- Swings one phase's isolator blades from an earthed steel bar, and insulates between them: 12 kV, 42 kV for a minute, 75 kV impulse.
- Datum: the bar's rear flat. The bar is 14 thick there and takes an M8 × 30 screw from the front.
- Blades: two, 32 wide and 6 thick, with 10 between them. They lean up to 45° either way. An 8 mm pin, 24 long, works in their slots, 271 behind the datum.
- Stroke: 89.5, straight along the rod.
- A rubber seal with a 20 mm hole wipes the rod, between 49 and 141 behind the datum over the stroke.
- Load: with the blades in a contact, a lever forced with 75 Nm puts 2.2 kN on the bar, push or pull. If one phase sticks, its rod takes all of it.
- Make 3600 a year.

Live blades hang on one end and an earthed bar on the other, so the whole rod is insulation: pultruded glass fibre, whose fibres run along the load. Ground 20 mm rod fits the seal as bought; it is cut to 285 on the lathe and tapped M8, 20 deep. The screw reaches 16 into it.

The rear end is milled to 9 thick, which leaves 0.5 beside each blade. A leaning blade covers the rod up to 33 ahead of the pin, so the full flat starts 43 ahead. It runs out in a 7 mm radius, not a sharp corner. The flats begin 221 from the front, so only round rod ever passes the seal.

The pin is bonded into a reamed 8.05 hole. Beside it about 101 mm² remain, so 2.2 kN gives 22 MPa. Glass fibre splits easily along its fibres, so the rod goes on 14 past the pin's centre: 2200 / (2 × 10 × 9) is 12 MPa in shear.

The rod alone can't hold the pin in line under a forced lever. The slots run along the blades, so at 45° they push the pin sideways as hard as the rod pulls, friction aside. Even if the rod were held firmly at the seal, 222 from the pin, 2200 × 222 / 785 is 620 MPa in bending, and at 40 GPa it would give way by about 25. So the hinge block's designer is asked for a straight guide outside each blade, fixed at the hinge: 6 mm glass-fibre laminate, 0.5 clear of the blade, with a slot 8.3 high and 100 long for the pin and an 18 mm hole round the pivot screw. Each guide takes 1.1 kN up or down, as far as 45 ahead of the hinge or behind it. The pin is to be 35 long, not 24, to reach through both: 22 + 2 × 6.5. Between rod, blades and guides it bends at about 190 MPa, which plain steel bears. The rod keeps its shape: its round part passes between the guides with 1.5 to spare on each side. It isn't to be made before the guides and the longer pin are settled.

The part in FreeCAD (millimetres):

```python
"""Draw rod."""

import FreeCAD as App
import Part
from FreeCAD import Vector
from math import radians, tan

THREADS = {4: (0.7, 3.3), 5: (0.8, 4.2), 6: (1, 5), 8: (1.25, 6.8), 10: (1.5, 8.5), 12: (1.75, 10.2), 16: (2, 14)}  # pitch, tap drill
LEAD_IN = 1
DRILL_ANGLE = 118
HINGE_Y = 465
TONGUE = 10
EYE_BORE = 8.05
DRAW_Z = 980
DRAW_ROD = 20
DRAW_ROD_THREAD = 20
EYE_THICK = 9
EYE_NECK = 50
EYE_RUN_OUT = 7
DRAW_FORK = 108
DRAW_FLATS = 14
ISOLATOR_SHAFT = (187, DRAW_Z + DRAW_FORK)
DRAW_EYE = HINGE_Y - ISOLATOR_SHAFT[0] - DRAW_FLATS / 2


def drill_point(d):
    return d / 2 / tan(radians(DRILL_ANGLE / 2))


def blind_hole(d, deep):
    hole = Part.makeCylinder(d / 2, deep)
    point = Part.makeCone(d / 2, 0, drill_point(d), Vector(0, 0, deep))
    return hole.fuse(point)


def tapped(d, deep):
    """A blind thread up from the origin, drilled three pitches deeper."""
    pitch, core = THREADS[d]
    return blind_hole(core, deep + 3 * pitch).fuse(Part.makeCylinder(d / 2, deep)).removeSplitter()


def draw_rod_blank():
    rod = Part.makeCylinder(DRAW_ROD / 2, DRAW_EYE + 14)
    ends = [e for e in rod.Edges if isinstance(e.Curve, Part.Circle)]
    rod = rod.makeChamfer(LEAD_IN, ends)
    return rod.cut(tapped(8, DRAW_ROD_THREAD))


rod = draw_rod_blank()
for side in (-1, 1):
    low = min(side * EYE_THICK / 2, side * DRAW_ROD)
    flat = Part.makeBox(DRAW_ROD - EYE_THICK / 2, 2 * DRAW_ROD, 2 * EYE_NECK, Vector(low, -DRAW_ROD, DRAW_EYE - EYE_NECK))
    corners = [e for e in flat.Edges if e.BoundBox.YLength > DRAW_ROD]
    rod = rod.cut(flat.makeFillet(EYE_RUN_OUT, corners))
rod = rod.cut(Part.makeCylinder(EYE_BORE / 2, 2 * TONGUE, Vector(-TONGUE, 0, DRAW_EYE), Vector(1, 0, 0)))

result = rod.removeSplitter()
Part.show(result)
```
